This plate is the load floor and backbone of a small four-wheel robot; we need 300 a year. Measured from its centre, x across and y along, two upright side plates meet it from below at x = ±114.3, each with tabs 25.4 x 3.04 mm at y = 0 and ±101. Two cross ribs meet it at y = ±76, with tabs of the same size at x = ±88.

Four 6.35 mm threaded rods pass through at x = ±101.5, y = ±135. Users' cables must pass on the centre line at both ends, beyond the ribs, and a 1.6 mm aerial stands up at y = 124. The tyres' inner faces are at x = ±129.5. It carries 23 N of cargo, is lifted by its edges, and takes knocks at both ends from 6.6 kg at 1 m/s. Dry use.

The plate has to join four others squarely and cheaply, so I laser-cut it flat from 3.04 mm 5052-H32, which welds well. Ten slots, 0.3 mm larger than the tabs each way, locate the frame and take the plug welds.

At 247 mm wide it leaves 6 mm to each tyre and 7.5 mm of metal outside the side plates' slots. The length of 294 mm puts 12 mm between the rods' centres and the ends. Cargo hardly bends it: over the 152 mm between ribs, 23 × 152³ / (48 × 70,000 × 578) = 0.04 mm.

Two cable slots of 10 x 37 mm lie at y = ±115, and the rear one takes in the aerial at 124. The rod holes are 6.7 mm. Corners have a 6 mm radius, and tumbling breaks the edges for the hands that lift it. The knocks are still to be tested.

The model, in CadQuery:

```python
"""Lower deck."""

import cadquery as cq

PLATE = 3.04  # stock sheet
DECK_W, DECK_L, DECK_CORNER = 247, 294, 6
CABLE_SLOT_W, CABLE_SLOT_L, CABLE_SLOT_Y = 10, 37, 115
SIDE_X = 114.3
RIB_Y = 76
TAB_L, TAB_PLAY = 25.4, 0.3
SIDE_TABS = (-101, 0, 101)
RIB_TABS = (-88, 88)
POST_X, POST_Y = 101.5, 135
POST_HOLE = 6.7

cable_slots = (
    cq.Workplane("XY")
    .rarray(1, 2 * CABLE_SLOT_Y, 1, 2)
    .rect(CABLE_SLOT_W, CABLE_SLOT_L)
    .extrude(PLATE)
    .edges("|Z")
    .fillet(1)
)

deck = (
    cq.Workplane("XY")
    .rect(DECK_W, DECK_L)
    .extrude(PLATE)
    .edges("|Z")
    .fillet(DECK_CORNER)
    .cut(cable_slots)
    .faces(">Z")
    .workplane(origin=(0, 0, PLATE))
    .pushPoints([(x, y) for x in (-SIDE_X, SIDE_X) for y in SIDE_TABS])
    .rect(PLATE + TAB_PLAY, TAB_L + TAB_PLAY)
    .cutThruAll()
    .pushPoints([(x, y) for x in RIB_TABS for y in (-RIB_Y, RIB_Y)])
    .rect(TAB_L + TAB_PLAY, PLATE + TAB_PLAY)
    .cutThruAll()
    .rarray(2 * POST_X, 2 * POST_Y, 2, 2)
    .circle(POST_HOLE / 2)
    .cutThruAll()
)

result = deck
```
